- Carries SF6 between the last pole of a circuit breaker and the block with the filling valve.
- Both ends go 10 mm deep into brass blocks, in bores of 10.1 mm.
- From the pipe's seat in the pole's socket as datum, the axis leaves along +x. The other seat is at x = 129, y = -120 mm, at the same height, and is entered along -y.
- Gas: 0.45 MPa gauge; a bursting disc opens at 0.9 MPa. The joints must stay tight for decades.
- The blocks are bolted down, and may lie a few tenths of a millimetre off.
- Sheltered outdoor air with condensation, -25 to +40 °C.
- 300 a year.

The two sockets face along lines that cross at x = 129, so a single bend joins them. I take copper tube of 10 mm with a 1 mm wall. It bends cold, and silver-brazes to brass; the 0.05 mm gap all round in the sockets draws the solder in.

Pressure hardly matters: at 0.9 MPa the wall bears 0.9 x 4 / 1 = 3.6 MPa. The wall is there for handling and bending.

The bend has a radius of 25 mm on the centre line, 2.5 diameters. It leaves straight legs of 104 and 95 mm, so both ends enter their sockets straight with plenty to spare for the bender's clamp. The cut length is 104 + 39 + 95 = 238 mm. An L also gives a little sideways, and takes up small errors between the blocks.

The model, in FreeCAD:

```python
"""Gas pipe. From the right pole to the valve block"""

import math

import FreeCAD as App
import Part
from FreeCAD import Vector

PITCH = 725
PORT_X = 20
PORT_FACE = 50
PORT_BLOCK = (32, 52, 20)
PIPE_D = 10
PIPE_WALL = 1
PIPE_BEND = 25
PIPE_SOCKET = 10
PIPE_Y, PIPE_STOP = PORT_FACE + PORT_BLOCK[2] / 2, PORT_BLOCK[0] / 2 - PIPE_SOCKET
PIPE_START = PITCH + PORT_X + PIPE_STOP
VALVE_AT = (880, -70)
VALVE_BLOCK = (40, 40, 80)
PIPE_LEGS = (VALVE_AT[0] - PIPE_START, PIPE_Y - VALVE_AT[1] - VALVE_BLOCK[1] / 2 + PIPE_SOCKET)  # to the right, to the front


def bent_pipe(diameter, run, forward):
    start = Vector(0, 0, 0)
    bend_start = Vector(run - PIPE_BEND, 0, 0)
    bend_end = Vector(run, -PIPE_BEND, 0)
    end = Vector(run, -forward, 0)
    d = PIPE_BEND * math.sqrt(0.5)
    bend_middle = Vector(run - PIPE_BEND + d, -PIPE_BEND + d, 0)
    path = Part.Wire([
        Part.LineSegment(start, bend_start).toShape(),
        Part.Arc(bend_start, bend_middle, bend_end).toShape(),
        Part.LineSegment(bend_end, end).toShape(),
    ])

    def sweep(radius):
        profile = Part.Wire([Part.makeCircle(radius, start, Vector(1, 0, 0))])
        return path.makePipeShell([profile], True, False)

    return sweep(diameter / 2).cut(sweep(diameter / 2 - PIPE_WALL))


run, forward = PIPE_LEGS

result = bent_pipe(PIPE_D, run, forward)
Part.show(result)
```
